To see ahead, a small robot car carries an ultrasonic module 40.75 mm above a 3 mm foot plate, and one piece has to join the two. In mm from the module's centre, its 45 × 20 board lies against the piece's rear, two 16 mm cans point forward at ±13, a crystal 11 × 4.6 × 3.5 high sits between them 7 below centre, and a clamping plate behind has M3 holes at ±27; the foot has two slots of 3.3 × 5.3 at ±7.5 and a 3.4 hole between them, through which an M3 × 12 screw comes up. A collision pushes back with 30 N at the centre, but a deck edge 2 behind the piece and 20.75 above the foot then catches it with about 32 N; 3,000 a year.

All features lie in one plane, so the piece is laser-cut from 3 mm acrylic. A 64 × 25 oval holds the module, with 16.3 openings for the cans. The crystal is taller than the plate is thick, so a 15 wide window clears it and runs into both can openings.

A 20 wide stem goes down to the foot and ends in two tabs, 5 wide and 2.7 long, which stay just inside the foot's thickness. A thread in the edge of acrylic would split it, so a cross slot takes the screw and a captive M3 nut. It is 11 deep, 2 more than the screw reaches.

The nut slot is the weak section. Its lower edge is 4.5 above the foot: 30 × 36.25 − 32 × 16.25 = 570 N mm over (20 − 5.7) × 3² / 6 = 21.5 mm³ gives 27 MPa. Without the deck's support it would be 51, too close to breaking.

CAD program (build123d, mm):

```python
"""Upright."""

from build123d import *

WHEEL_D = 70
AXLE_Z = WHEEL_D / 2
DECK_GAP = 22.5  # the gearboxes fill it
LOWER_TOP = AXLE_Z - DECK_GAP / 2
M3_CLEAR = 3.4
TAB_PLAY = 0.3
ACRYLIC_T = 3
SENSOR_Z = 67.5
OVAL_W, OVAL_H, CLAMP_PITCH = 64, 25, 54
UPRIGHT_W, UPRIGHT_TAB = 20, 5
WINDOW_W, WINDOW_TOP, WINDOW_BOTTOM = 15, 8, -9.7
NUT_SLOT_W, NUT_SLOT_H, NUT_SLOT_Z, SCREW_SLOT_W, SCREW_SLOT_H = 5.7, 2.7, 4.5, M3_CLEAR, 11  # M3 nut, ISO 4032
FOOT_TOP = LOWER_TOP + ACRYLIC_T
CAN_D = 16
CAN_PITCH = 26
CAN_PLAY = 0.3
SIDES = (-1, 1)  # left, right


def oval():
    with BuildSketch() as plate:
        SlotOverall(OVAL_W, OVAL_H)
        with GridLocations(CLAMP_PITCH, 0, 2, 1):
            Circle(M3_CLEAR / 2, mode=Mode.SUBTRACT)
    return plate.sketch


base = FOOT_TOP - SENSOR_Z
with BuildPart() as upright:
    with BuildSketch():
        add(oval())
        Rectangle(UPRIGHT_W, -base, align=(Align.CENTER, Align.MAX))
        with Locations(*[(s * (UPRIGHT_W - UPRIGHT_TAB) / 2, base) for s in SIDES]):
            Rectangle(UPRIGHT_TAB, ACRYLIC_T - TAB_PLAY, align=(Align.CENTER, Align.MAX))
        chamfer(vertices().group_by(Axis.Y)[0], 0.5)
        with GridLocations(CAN_PITCH, 0, 2, 1):
            Circle((CAN_D + CAN_PLAY) / 2, mode=Mode.SUBTRACT)
        with Locations((0, (WINDOW_TOP + WINDOW_BOTTOM) / 2)):  # window for the crystal
            Rectangle(WINDOW_W, WINDOW_TOP - WINDOW_BOTTOM, mode=Mode.SUBTRACT)
        with Locations((0, base)):  # cross slot for screw and captive nut
            Rectangle(SCREW_SLOT_W, SCREW_SLOT_H, align=(Align.CENTER, Align.MIN), mode=Mode.SUBTRACT)
        with Locations((0, base + NUT_SLOT_Z)):
            Rectangle(NUT_SLOT_W, NUT_SLOT_H, align=(Align.CENTER, Align.MIN), mode=Mode.SUBTRACT)
    extrude(amount=ACRYLIC_T)

result = upright.part
```
